Give the rider's right hand an emergency stop on the ledge beside the seat. The ledge belongs to a curved body shell, 3.5 mm thick, with an opening that your part must fill flush; follow the shell's surface data.

The datum is midway between two 4.5 mm holes, 28 mm apart in a level line, on the outer face of the seat's 6 mm side frame. Seen from the side, the opening is 76 mm long and 150 mm high with 12 mm corners, its centre 55 mm above the datum. The ledge ends 1 mm outboard of the frame's face, and the opening runs out through that edge. The button's upright axis lies 42 mm outboard.

The button needs a 22.5 mm hole in a wall of up to 6 mm, and room below for a nut 31 mm across its corners and a 48 mm tail. Its head is 36 mm across and stands 24 mm above that wall, 18 mm when pressed. Guard its base from knocks, but leave the pressed head at least 8 mm proud so that fingers can reset it. A palm may strike with 250 N. Rain must not collect. Two a year.

Shell surface, button housing and bracket meet within a hand's width, so I print them as one piece in nylon powder and paint the panel to match the shell. A separate bracket would add a joint exactly where the palm strikes. Paint that matches the shell all over would miss one thing: the ground behind an emergency stop should be yellow (ISO 13850). So the collar is painted yellow, inside and out and across the button's floor, before the button is fitted.

The panel follows the shell at 3.5 mm thickness, with a 1.5 mm seam in front, behind and below. Its inner edge stops 1 mm short of the frame. A collar 56 mm across rises through it. Its rim stands 8 mm above the button's floor, which guards the base yet leaves the pressed head 10 mm proud. A flat palm can latch it, and fingers can still get hold of it. A 4 mm drain lets rain out. Its lower edge lies 0.5 mm below the floor, in a short groove that starts outside the button's head, so the button's seat stays whole. A drain 0.5 mm above the floor would hold back about 0.6 ml, and one just level with it could still be left with a lip by the printing or the paint.

Below the 6 mm floor, a 35 mm bore takes the nut and tail. A lug 44 mm wide and 24 mm thick rests on the frame, with 16 mm deep pilots for two thread-forming screws. A 250 N blow acts 42 mm out, 10.5 N m. The lug bears 26 mm below the screws, so each is pulled with about 200 N.

CAD program (CadQuery, mm):

```python
"""Stop pod. A panel of the right ledge with a collar round the stop button, by the rider's free hand and outside the seat.

Drawn in the robot's coordinates: +x to the rear, +y to the rider's right, +z up. The brief's datum lies at (-30, 214, 660).
"""

import cadquery as cq

TAPPING_PILOT = {2.9: 2.3, 4.2: 3.3}
FRAME_IN, FRAME_T = 208, 6
SEAM = 1.5
SKIN_RIGHT = [  # no armrest on this side, so the upper edge falls toward the front
    [(-205, 172, 384), (-251, 195, 389), (-233, 195, 470), (-219, 195, 535), (-204, 195, 585), (-187, 195, 635), (-145, 172, 648)],
    [(-195, 187, 385), (-246, 250, 391), (-225, 249, 470), (-209, 248, 535), (-194, 249, 585), (-178, 250, 630), (-135, 187, 648)],
    [(-170, 194, 387), (-211, 291, 398), (-196, 287, 475), (-184, 284, 535), (-170, 280, 585), (-156, 277, 634), (-115, 194, 653)],
    [(-105, 195, 391), (-116, 326, 402), (-108, 322, 480), (-101, 317, 540), (-92, 310, 595), (-82, 304, 648), (-65, 195, 671)],
    [(-10, 195, 395), (-16, 342, 403), (-9, 342, 490), (-2, 337, 565), (8, 328, 630), (20, 322, 685), (22, 195, 706)],
    [(120, 195, 399), (125, 345, 408), (128, 344, 515), (135, 334, 615), (138, 324, 690), (140, 310, 758), (130, 195, 775)],
    [(230, 195, 402), (229, 343, 411), (231, 337, 528), (230, 325, 646), (220, 306, 745), (205, 283, 830), (200, 195, 843)],
]
SKIN_REAR = [
    [(340, 195, 405), (338, 336, 415), (342, 327, 531), (349, 311, 648), (358, 293, 751), (363, 268, 835), (355, 190, 848)],
    [(440, 195, 408), (460, 316, 419), (464, 306, 534), (468, 289, 650), (468, 270, 755), (467, 251, 842), (445, 180, 856)],
    [(500, 170, 410), (548, 247, 422), (546, 240, 536), (545, 233, 652), (556, 220, 757), (553, 218, 847), (510, 150, 860)],
    [(540, 115, 411), (602, 166, 423), (594, 159, 538), (599, 156, 654), (627, 124, 758), (619, 125, 851), (558, 92, 864)],
    [(555, 55, 412), (622, 79, 424), (617, 78, 539), (631, 71, 655), (654, 59, 759), (650, 60, 853), (582, 42, 866)],
    [(558, 0, 412), (628, 0, 424), (623, 0, 540), (641, 0, 655), (664, 0, 760), (660, 0, 854), (588, 0, 867)],
]
SKIN_PATCH = (10, 49)  # the lines of the right panel, counted from the middle of the back
WALL = 3.5
ROLL = 14
RIM_Y = 215
POD, POD_D, POD_Z, POD_FLOOR = (-30, 256), 56, (664, 700, 708), 6  # the stop button's collar on the right ledge: foot, floor, and a rim that leaves the pressed head free
POD_PANEL, POD_SCREWS = (POD[0], 715, 76, 150, 12), [(POD[0] + x, 660) for x in (-14, 14)]
STOP_BUTTON_HOLE = 22.5


def across(x, z, length, height, r, y0, y1):
    """The prism of a rounded window, drawn in (x, height), between y0 and y1."""
    return (
        cq.Workplane("XZ", origin=(x, y0, z))
        .rect(length, height)
        .extrude(y0 - y1)
        .edges("|Y")
        .fillet(r)
    )


def rod(x, y, z, d, length):
    return cq.Workplane("XY", origin=(x, y, z)).circle(d / 2).extrude(length)


def smooth(points, times=2):
    """Subdivides a control polygon toward its cubic B-spline."""
    for _ in range(times):
        inner = [q for a, b, c in zip(points, points[1:], points[2:]) for q in ((a + b) * 0.5, (a + b * 6 + c) * 0.125)]
        points = [points[0], *inner, (points[-2] + points[-1]) * 0.5, points[-1]]
    return points


def rolled(points, corners, size):
    """Adds a point at each side of those corners, which tightens them to a rolled edge."""
    out = []
    for k, p in enumerate(points):
        if k in corners:
            out += [p + (points[k - 1] - p).normalized() * size, p, p + (points[k + 1] - p).normalized() * size]
        else:
            out.append(p)
    return out


def skin_points():
    """Points of the skin, line by line; their cross product across and along the lines points outward."""
    rows = [[cq.Vector(*p) for p in row] for row in SKIN_RIGHT + SKIN_REAR][::-1]
    net = [smooth(rolled(row, (1, 5), ROLL)) for row in rows]
    return list(zip(*(smooth(list(level)) for level in zip(*net))))


def skin_lines(grid, depth):
    """The lines of the right panel, depth below the skin."""
    lines = []
    for i in range(*SKIN_PATCH):
        before, line, after = grid[i - 1], grid[i], grid[min(i + 1, len(grid) - 1)]
        points = []
        for k, p in enumerate(line):
            if 0 < k < len(line) - 1:
                way = (line[k + 1] - p).normalized() + (p - line[k - 1]).normalized()
            else:
                way = line[max(k, 1)] - line[max(k, 1) - 1]
            points.append(p - (after[k] - before[k]).cross(way).normalized() * depth)
        lines.append(points)
    return lines


def skin(depth=0):
    wires = [
        cq.Wire.assembleEdges([cq.Edge.makeSpline(line, parameters=[float(k) for k in range(len(line))])])
        for line in skin_lines(GRID, depth)
    ]
    return cq.Solid.makeLoft(wires).Faces()[0]


def under_skin(body, depth, inside):
    """What is left of a solid toward that point when the skin, depth below its outside, cuts it off."""
    pieces = body.val().split(skin(depth)).Solids()
    return cq.Workplane(obj=min(pieces, key=lambda s: (s.Center() - inside).Length))


GRID = skin_points()
(x, z, length, height, r), (foot, floor, rim), frame = POD_PANEL, POD_Z, FRAME_IN + FRAME_T
inside = cq.Vector(x, frame, foot - 15)

block = across(x, z, length - 2 * SEAM, height - 2 * SEAM, r - SEAM, RIM_Y, 400)
panel = under_skin(block, 0, inside).cut(under_skin(block, WALL, inside))
mount = under_skin(across(x, foot + 15, 44, 90, 4, frame, frame + 24), WALL / 2, inside)

part = (
    panel.union(mount)
    .union(rod(*POD, foot, POD_D, rim - foot))  # painted yellow, with the floor inside it
    .edges(">Z")
    .fillet(2)
)
part = (
    part.cut(rod(*POD, floor, POD_D - 8, rim))
    .cut(rod(*POD, floor - POD_FLOOR, 35, -80))
    .cut(rod(*POD, floor, STOP_BUTTON_HOLE, -POD_FLOOR))
)

# lets rain out, from 0.5 below the floor and clear of the button's seat
drain = cq.Workplane("YZ", origin=(POD[0] - 18, POD[1], floor + 1.5)).circle(4 / 2).extrude(-POD_D)
screws = (
    cq.Workplane("XZ", origin=(0, frame, 0))
    .pushPoints(POD_SCREWS)
    .circle(TAPPING_PILOT[4.2] / 2)
    .extrude(-16)
)

result = part.cut(drain).cut(screws)
```
